Two of these make a road wheel that carries a tracked mower and keeps its rubber track in line. The track's guide horns run between the pair; their outer faces reach 30.5 mm from the track's middle plane. Each disc sits on a steel hub with a 44 mm bore. From that same plane, the hub has a 60 mm shoulder ending at 33 mm, then a 56.06 mm seat to 43 mm, then a slimmer 55.5 mm lead. The wheel's axis is 60 mm above the track's inner face, and the beam's wall stands at 71 mm. Across a 45 degree bank the horns may push one disc outward, away from its shoulder, with 1,040 N. Expect grit and water, and 4,800 pieces a year.

The disc is turned from S235 and zinc plated. Its 120 mm diameter follows from the axis height.

The side push acts away from the shoulder, so the fit alone must hold it. A 56.00 mm bore gives 0.06 mm of interference on a 10 mm thick web. That makes roughly 39 MPa of pressure; over about 1,580 mm² at a friction of 0.12 it holds some 7 kN along the axis, to be confirmed by pressing one off. The horns push near the rim, though, 58 mm from the axis, and tip the disc about the far side of the shoulder, 29 mm from it. Against that the fit holds 29/87 as much, about 2.4 kN, still over twice the 1,040 N. A 1 mm chamfer leads the bore onto the seat.

The flat face stands 33 mm from the middle, 2.5 mm clear of the horns, and its outer edge has a 2 mm bevel where they may rub. The rim is 22 mm wide to spread the load on the rubber, and ends 16 mm short of the beam's wall. Behind the web it is hollowed to a 5 mm wall at the edge, which saves weight, and the sloping inside lets mud work out.

CAD program (FreeCAD, mm):

```python
"""Wheel disc. z = 0 is its flat face, 33 mm from the track's middle plane; z points outward, away from that plane."""

import FreeCAD as App
import Part
from FreeCAD import Vector

WHEEL_R = 60
WHEEL_W = 22
WHEEL_RIM = 5
WHEEL_WEB = 10
HUB_SEAT = 56


def turned(*corners):
    """A section of (radius, z) revolved about z."""
    points = [Vector(r, 0, z) for r, z in corners]
    section = Part.Face(Part.makePolygon(points + points[:1]))
    return section.revolve(Vector(0, 0, 0), Vector(0, 0, 1), 360)


bore, rim = HUB_SEAT / 2, WHEEL_R - WHEEL_RIM
disc = turned((bore + 1, 0), (WHEEL_R - 2, 0), (WHEEL_R, 2), (WHEEL_R, WHEEL_W - 1), (WHEEL_R - 1, WHEEL_W), (rim, WHEEL_W), (rim - 4, WHEEL_WEB), (bore, WHEEL_WEB), (bore, 1))

result = disc
Part.show(result)
```
